Under a drone, a camera mount of 1.3 kg hangs from this plate on ten soft silicone balls. With x across, y toward the tail and the aircraft's centre as datum, the balls sit at x = ±45 and y = -30, -10, 28, 66 and 86; each snaps by a 9 mm neck into a panel 1.6 mm thick. The plate itself hangs from four rail clamps, whose M3 screws come up at x = ±20.5 and ±39.5, y = ±43.9. A 2.5 g landing puts 3.2 N on each ball. Weight matters, and the plate lives outdoors. We build 100 a year.

The balls fix the thickness at 1.6 mm, so the material has to supply the stiffness. I rout the plate from G10 glass-epoxy, which doesn't corrode and needs no finish.

It measures 110 × 147 mm. The sides reach 10 mm past the balls' centres, which leaves 5.5 mm of sheet outside each 9 mm hole. Two windows, 62 × 70 and 54 × 34 mm, take out about 18 g. They leave a cross bar at each row of clamp screws, so the load runs straight from the balls along the sides into the clamps.

The rear balls overhang the last screws by up to 42 mm. At the window's edge, y = 54, four balls bend the plate with 2 × 3.2 × (12 + 32) = 280 N mm. Over the 56 mm of sheet left there, that is 12 MPa. Window corners have a 5 mm radius.

The part in CadQuery (millimetres):

```python
"""Isolator plate."""

import cadquery as cq

M3_CLEAR = 3.4
PLATE_T = 1.6
WINDOW_CORNER = 5
LEG_Y, LEG_T = 55, 6.35
THICK = 1.9
BEAM_T = THICK
BEAM_Y = LEG_Y - LEG_T / 2
RAIL_PITCH = 60
GROMMET_LIP = 2
RAIL_CLAMP_T = 8
RAIL_CLAMP_SCREW_X = 9.5
RAIL_CLAMP_Y = BEAM_Y - BEAM_T - GROMMET_LIP - RAIL_CLAMP_T / 2  # the clamps stand against the rubber grommets that hold their rails in the landing gear's beams
ISOLATOR_L, ISOLATOR_W, ISOLATOR_Y, ISOLATOR_CORNER = 147, 110, 22.5, 8
ISOLATOR_WINDOWS = [(0, 62, 70), (71, 54, 34)]  # y, width, length
DAMPER_X, DAMPER_Y, DAMPER_ROWS = 45, 28, (-58, -38, 0, 38, 58)
DAMPER_NECK = 9


def corners(x, y):
    return [(sx * x, sy * y) for sy in (-1, 1) for sx in (-1, 1)]


def rounded_plate(y, width, length, corner):
    return (
        cq.Workplane("XY", origin=(0, y, 0))
        .rect(width, length)
        .extrude(PLATE_T)
        .edges("|Z")
        .fillet(corner)
    )


RAIL_CLAMP_SCREWS = [(x + side * RAIL_CLAMP_SCREW_X, y) for x, y in corners(RAIL_PITCH / 2, RAIL_CLAMP_Y) for side in (-1, 1)]
DAMPERS = [(side * DAMPER_X, DAMPER_Y + y) for y in DAMPER_ROWS for side in (-1, 1)]

plate = rounded_plate(ISOLATOR_Y, ISOLATOR_W, ISOLATOR_L, ISOLATOR_CORNER)
for y, width, length in ISOLATOR_WINDOWS:
    plate = plate.cut(rounded_plate(y, width, length, WINDOW_CORNER))

result = (
    plate.faces(">Z")
    .workplane(origin=(0, 0, PLATE_T))
    .pushPoints(RAIL_CLAMP_SCREWS)
    .hole(M3_CLEAR)
    .pushPoints(DAMPERS)
    .hole(DAMPER_NECK)
)
```
